- Joins two cassette walls, holds the carrying loops and shields the top wafer, 200 mm across and centred under the plate, which must stay visible.
- Datum: centre of the top face, 286 (x) × 276 mm.
- Walls: tops 5 mm down; M3 threads at x ±138, y 0 and ±124.
- Two loops, 114 mm wide and 6 mm thick, fold outward below the top face. Pivot axes: x ±8, 3.1 mm down, reach 56 mm. Fingers need room past the grips. M3 pivot screws pass 11.4 mm bushes with 6 mm flanges, seated at y ±58, and go 8.6 mm further.
- Clear strips, 220 × 60 mm, centred at y ±88; M2.5 screws reach 3.3 mm down at (±100, ±72), (±100, ±108), (±50, ±63).
- Knurled 6.03 mm pin shanks, 4.8 mm long, at (112, 123) and (−112, −123).
- Keep the space deeper than 15 mm free.
- Loads: 150 N up on one loop; 120 N stacked.
- Damp clean room; 400 a year.

Lifting is the main load, and the loops must vanish into the plate. I mill it from 6061-T6 and hard anodise it.

The recess is 176 × 116 mm and 6.5 mm deep, which leaves 24 mm beyond each grip for a fingertip. A 5 mm plate can't hold that, so the web is 8 mm thick and the edges over the walls stay at 5 mm. The 1.5 mm floor keeps dust off the wafer and is milled last.

Beside the recess, 9 mm of web takes the pivot threads, so the screws end 0.4 mm inside it. With 150 N in mid-span between the wall screws, 150 × 276 / 4 = 10,350 N mm over about 175 mm³ gives 60 MPa at the pivot holes.

Cut-outs 190 × 71 mm at front and rear show the wafer under the clear strips. The four strip-screw holes above the wafer are blind, so nothing falls through them. The pins press into 6 mm seats in the ears.

The model, in CadQuery:

```python
"""Top plate. z = 0 is the top face."""

import cadquery as cq

WIDTH = 286
DEPTH = 276
EDGE = 0.5  # chamfer on the top face's edges and the pin seats
EAR_X, WEB_Y, WEB_R = 95, 67, 5
EAR_CHAMFER, CORNER_CHAMFER = 20, 6
STACK_X = 112
STACK_Y = 123
TOP_T = 5
RECESS_L, RECESS_W, RECESS_R = 176, 116, 5
RECESS_DEPTH = 6.5  # leaves 0.4 under the handles' leg ends
PAN_T, PAN_RIM, PAN_CHAMFER = 8, 3, 2  # the web is thicker round the pivots and under the recess
PAN_L = RECESS_L + 2 * PAN_RIM
WALL_T = 10
M3 = 3
M3_CLEAR = 3.4
M3_SINK = 7.2
M25 = 2.5
M25_CORE = 2.05
SCREW_X, SCREW_PITCH = (WIDTH - WALL_T) / 2, 124
COVER_TAP_DEPTH, COVER_DRILL_DEPTH = 4.5, 6  # the holes over the top wafer are blind
COVER_W = 60
COVER_Y = (RECESS_W + COVER_W) / 2
COVER_HOLES = [(s * x, y) for s in (-1, 1) for x, y in ((100, 20), (100, -16), (50, -25))]
PIVOT_X, PIVOT_DROP = 8, 3.1
SEAT_D = 6
SCREWS = [(s * SCREW_X, k * SCREW_PITCH) for s in (-1, 1) for k in (-1, 0, 1)]
COVER_SCREWS = [(s * x, s * (COVER_Y + y)) for s in (-1, 1) for x, y in COVER_HOLES]
WEB_SCREWS = [(x, y) for x, y in COVER_SCREWS if abs(x) < EAR_X]
EAR_SCREWS = [(x, y) for x, y in COVER_SCREWS if abs(x) > EAR_X]
PINS = [(s * STACK_X, s * STACK_Y) for s in (-1, 1)]


def plate_blank():
    """An H with chamfered ears."""
    notches = (
        cq.Workplane("XY")
        .pushPoints([(0, -DEPTH / 2), (0, DEPTH / 2)])
        .rect(2 * EAR_X, DEPTH - 2 * WEB_Y)
        .extrude(-PAN_T)
        .edges("|Z")
        .fillet(WEB_R)
    )
    return (
        cq.Workplane("XY")
        .rect(WIDTH, DEPTH)
        .extrude(-PAN_T)
        .edges("|Z")
        .chamfer(CORNER_CHAMFER)
        .cut(notches)
        .edges("|Z")
        .filter(lambda e: abs(abs(e.Center().x) - EAR_X) + abs(abs(e.Center().y) - DEPTH / 2) < 0.01)
        .chamfer(EAR_CHAMFER)
    )


beside_pan = (
    cq.Workplane("XY", origin=(0, 0, -TOP_T))
    .pushPoints([(-WIDTH / 2, 0), (WIDTH / 2, 0)])
    .rect(WIDTH - PAN_L, DEPTH)
    .extrude(-PAN_T)
)

# chamfers under the web's edges
web_chamfers = (
    cq.Workplane("YZ")
    .pushPoints([(-WEB_Y, -PAN_T), (WEB_Y, -PAN_T)])
    .polygon(4, 2 * PAN_CHAMFER)
    .extrude(PAN_L / 2, both=True)
)

recess = (
    cq.Workplane("XY")
    .rect(RECESS_L, RECESS_W)
    .extrude(-RECESS_DEPTH)
    .edges("|Z")
    .fillet(RECESS_R)
)

pivots = (
    cq.Workplane("XZ")
    .pushPoints([(-PIVOT_X, -PIVOT_DROP), (PIVOT_X, -PIVOT_DROP)])
    .circle(M3 / 2)
    .extrude(DEPTH / 2, both=True)
)

plate = (
    plate_blank()
    .cut(beside_pan)
    .cut(web_chamfers)
    .cut(recess)
    .faces(">Z")
    .edges()
    .chamfer(EDGE)
)
plate = plate.pushPoints(SCREWS).cskHole(M3_CLEAR, M3_SINK, 90)
plate = plate.pushPoints(EAR_SCREWS).hole(M25)
plate = plate.pushPoints(WEB_SCREWS).hole(M25, COVER_TAP_DEPTH)
plate = plate.pushPoints(WEB_SCREWS).hole(M25_CORE, COVER_DRILL_DEPTH)
plate = plate.pushPoints(PINS).cskHole(SEAT_D, SEAT_D + 2 * EDGE, 90)

result = plate.cut(pivots)
```
